Some users will hang an elastic band on their robot arm to balance the forearm. It runs from the tip of a crank down to an anchor on the turret's rear plate, and this is that anchor.

Datum: the plate's rear face, x to the rear, z = 0 at the middle of the plate's 30 mm height. The plate has holes for 2.2 mm tapping screws at z = -5 and 7, entered from its inner side, with 6.5 mm of thread standing out. The crank's tip moves from (36, 34) to (-15, 117), and nothing of it comes below z = 28. The band should leave the anchor about 25 to 30 mm behind the plate. Take 20 N as its pull, mostly upwards. It must be hooked on and off by hand, and must not slip off when slack. Indoor use; 200 pieces a year.

An upward pull on an arm that stands out 38 mm is a bending job, so the layers should lie in the plane of the bend. I print the hook in PETG on its side, 6 mm thick.

The band loops under the arm. There it passes through a closed eye, 7.5 mm long and 5 mm high, from 24 to 31.5 mm behind the plate. The user puts one end of the band through the eye, draws the other end through that one, and hooks it on the crank's tip; it comes off the same way, without a tool. An open hook with a beak 7.5 mm long would be quicker, but would hold a slack band only while it sags less than those 7.5 mm. When the crank's tip is lowest, at z = 34, a band that hangs more than 34 + 13.5 = 47.5 mm below it would drop past the beak and could come off. The eye holds a slack band of any length. The bar that closes it below is 2.5 mm thick and carries none of the pull. A band 60 mm long, laid flat and unstretched, suits: 26 mm of it go round the arm, and the other 34 mm just reach the tip at its lowest. With the tip at its highest it is stretched to about 26 + 124 = 150 mm, 2.5 times its length, which natural rubber stands. The arm is 7 mm deep where the band lies. At x = 20 the stress is 20 x 11.5 / 49 = 4.7 MPa. Towards the plate it deepens to a foot 20 mm high.

The pull tips the foot about its upper edge. The lower screw lies 16 mm below that edge, and alone would hold 20 x 31.5 / 16 = 39 N. Pilot holes are 1.9 mm wide and 8 mm deep, which leaves 2 mm of plastic on either side. The outline's corners away from the plate are rounded by 1 mm.

CAD program (CadQuery, mm):

```python
"""Lower hook. Anchor for a balance band from the crank's tip."""

import cadquery as cq

PILOT_22 = 1.9
HOOK_T = 6
HOOK_REACH = 38
HOOK_SCREWS = (-5, 7)

LEAD = 0.3

r = HOOK_REACH
hook = (
    cq.Workplane("XZ")
    .polyline([(0, -9), (10, -9), (18, -6), (r - 17, -6), (r - 17, -13.5), (r, -13.5), (r, -2), (r - 3, 1), (20, 1), (10, 11), (0, 11)])
    .close()
    .extrude(HOOK_T / 2, both=True)
    .edges("|Y")
    .filter(lambda e: e.Center().x > 5)
    .fillet(1)
)

# closed eye, which a slack band can't leave
eye = (
    cq.Workplane("XZ")
    .center(r - 10.25, -8.5)
    .rect(7.5, 5)
    .extrude(HOOK_T, both=True)
    .edges("|Y")
    .fillet(1)
)
hook = hook.cut(eye)

hook = (
    hook.faces("<X")
    .workplane(origin=(0, 0, 0))
    .pushPoints([(0, z) for z in HOOK_SCREWS])
    .cskHole(PILOT_22, PILOT_22 + 2 * LEAD, 90, depth=8)
)

result = hook
```
